A servo in a robot's fork drives the wrist by a toothed belt. This plate carries the servo and lets the fitter tension the belt.

Datum: the servo's axis on the recess floor, with X toward the wrist.
- The floor has an opening of 104 (X) x 88 mm through which the servo hangs, and four M6 threads at X ±16, Y ±51.
- The recess wall is a half circle of 68 mm radius about the datum on the side away from the wrist. It runs on straight at Y ±68.
- Servo: flange 80 mm square and 8 thick, pilot 70 mm and 3 high, four 6.6 mm holes on a 90 mm circle. Its shaft points out of the recess.
- The servo must shift 2 mm each way along X. An M5 screw, 5.5 mm above the floor, pushes from the wrist's side at Y 0.
- Belt pull: up to 600 N.

Dry, under a cover. 60 a year.

The servo hangs through the floor, so a flat plate has to bridge the 88 mm opening. I make it 120 mm in Y and 96 mm in X, from 8 mm S235. The outline is laser cut; pilot bore, slots and threads are milled, since they place the servo. It is zinc plated.

Square corners would stand 77 mm from the axis and foul the 68 mm wall. With a 32 mm corner radius the farthest point is 64 mm away, which leaves room for the shift.

The four slots are 11 x 6.6 mm, long along X, so an M6 screw gives 2.5 mm each way. The edge toward the wrist stays straight for 56 mm. The tension screw bears on it within the plate's thickness.

The servo's screws come from behind and go into M6 threads in the plate. An M6 x 16 through the 8 mm flange fills all 8 mm of thread and stays flush under the belt. The 70 mm bore centres the pilot.

The model, in build123d:

```python
"""J5 motor plate."""

import math
from collections import namedtuple
from build123d import *

LEAD = 0.6  # lead-in chamfer of bores, spigots and shaft ends
PITCH = {3: 0.5, 4: 0.7, 5: 0.8, 6: 1, 8: 1.25, 10: 1.5, 12: 1.75, 16: 2, 20: 2.5}
TAP_DRILL = {3: 2.5, 4: 3.3, 5: 4.2, 6: 5, 8: 6.8, 10: 8.5, 12: 10.2, 16: 14, 20: 17.5}
FINE_PITCH = {8: 1, 12: 1.5}  # of fine threads; this plate has none
DRILL_POINT = 140
Seat = namedtuple("Seat", "at d depth core lift lead", defaults=(0, 0, 0, 0))  # a round face or bore; core: the hole that is there already
Pocket = namedtuple("Pocket", "at w h r depth lift rim", defaults=(0, 0, 0))  # a flat or recess with round corners; rim: only so wide a band holds metal
Bevel = namedtuple("Bevel", "at w h r")  # a chamfer like a lead-in, round the rim of a machined flange or pad
Holes = namedtuple("Holes", "at points d depth kind sink lift port", defaults=("drill", None, 0, 0))  # kind: drill, blind, tap, tap through or ream; port: a fine thread, drilled on through so much wall


def face(normal, x=0.0, y=0.0, z=0.0):
    way = {"+X": (1, 0, 0), "-X": (-1, 0, 0), "+Y": (0, 1, 0), "-Y": (0, -1, 0), "+Z": (0, 0, 1), "-Z": (0, 0, -1)}[normal]
    return Plane((x, y, z), (0, 1, 0) if "X" in normal else (1, 0, 0), way)


def polar(r, angle):
    return r * math.cos(math.radians(angle)), r * math.sin(math.radians(angle))


def ring(r, count, start=0.0):
    return [polar(r, start + 360 * k / count) for k in range(count)]


def grid(dx, dy):
    return [(i * dx / 2, j * dy / 2) for i in (-1, 1) for j in (-1, 1)]


def tapped(at, points, m, depth, through=False):
    return Holes(at, points, m, depth, "tap through" if through else "tap")


def thread_pitch(holes):
    return (FINE_PITCH if holes.port else PITCH).get(holes.d, 0)


def tap_drill(holes):
    return holes.d - FINE_PITCH[holes.d] if holes.port else TAP_DRILL[holes.d]


def drilled_depth(holes):
    """A blind thread is drilled three pitches deeper; a through hole's drill breaks clear."""
    return max(holes.depth + {"tap": 3 * thread_pitch(holes), "tap through": 0.5, "ream": 1}.get(holes.kind, 0), holes.port + 0.5)


def spun(profile):
    """A solid about Z from a closed (radius, z) profile."""
    return Solid.revolve(Face(Wire.make_polygon([(r, 0, z) for r, z in profile])), 360, Axis.Z)


def oblong(w, h, r):
    """A rectangle with round corners; a slot or a circle if they meet."""
    with BuildSketch() as sketch:
        if w == h == 2 * r:
            Circle(r)
        elif 2 * r >= min(w, h):
            SlotOverall(max(w, h), min(w, h), rotation=90 * (h > w))
        else:
            RectangleRounded(w, h, r)
    return sketch.face()


def cutters(cuts):
    """What the tools take away, as solids."""
    solids = []
    for cut in cuts:
        if isinstance(cut, Seat):
            r, c = cut.d / 2, cut.lead
            mouth = [(r, -c), (r + c, 0), (r + c, cut.lift + 0.01)] if c else [(r, cut.lift + 0.01)]
            solids.append(cut.at.location * spun([(0, -cut.depth), (r, -cut.depth), *mouth, (0, cut.lift + 0.01)]))
        elif isinstance(cut, Pocket):
            solids.append(cut.at.location * Pos(0, 0, -cut.depth) * Solid.extrude(oblong(cut.w, cut.h, cut.r), (0, 0, cut.depth + cut.lift + 0.01)))
        elif isinstance(cut, Bevel):
            rim = lambda grow, z: Pos(0, 0, z) * oblong(cut.w + 2 * grow, cut.h + 2 * grow, cut.r + grow)
            solids.append(cut.at.location * (Solid.extrude(rim(0.8, -LEAD - 1), (0, 0, LEAD + 1.5)) - Solid.extrude_taper(rim(2, -LEAD - 2), (0, 0, LEAD + 3), 45)))
        else:
            r, top, floor = cut.d / 2, cut.lift + 0.01, -drilled_depth(cut)
            core = tap_drill(cut) / 2 if cut.kind == "tap" else r
            wall = [(core, floor), (core, -cut.depth), (r, -cut.depth)] if cut.kind == "tap" else [(r, floor)]
            mouth = [(r, -cut.sink[1]), (cut.sink[0] / 2, -cut.sink[1]), (cut.sink[0] / 2, top)] if cut.sink else [(r, top)]
            hole = spun([(0, floor - core / math.tan(math.radians(DRILL_POINT / 2))), *wall, *mouth, (0, top)])
            solids += [cut.at.location * Pos(*p) * hole for p in cut.points]
    return solids


Servo = namedtuple("Servo", "size length flange circle screw pilot pilot_h shaft shaft_l flying", defaults=(False,))
SERVO_80 = Servo(80, 160, 8, 90, 6, 70, 3, 19, 35)


def servo_screws(servo):
    return ring(servo.circle / 2, 4, 45)


MOTOR_PLATE_W, MOTOR_PLATE_H, MOTOR_PLATE_T, MOTOR_PLATE_SLOTS = 96, 120, 8, grid(32, 102)
MOTOR_PLATE_TOP = face("+Z", z=MOTOR_PLATE_T)
MOTOR_PLATE_CUTS = [Seat(MOTOR_PLATE_TOP, SERVO_80.pilot, MOTOR_PLATE_T + 0.5), tapped(MOTOR_PLATE_TOP, servo_screws(SERVO_80), 6, MOTOR_PLATE_T, True),
                    *(Pocket(face("+Z", x, y, MOTOR_PLATE_T), 11, 6.6, 3.3, MOTOR_PLATE_T + 0.5) for x, y in MOTOR_PLATE_SLOTS)]

with BuildPart() as plate:
    with BuildSketch():
        RectangleRounded(MOTOR_PLATE_W, MOTOR_PLATE_H, 32)
    extrude(amount=MOTOR_PLATE_T)
    add(cutters(MOTOR_PLATE_CUTS), mode=Mode.SUBTRACT)

result = plate.part
```
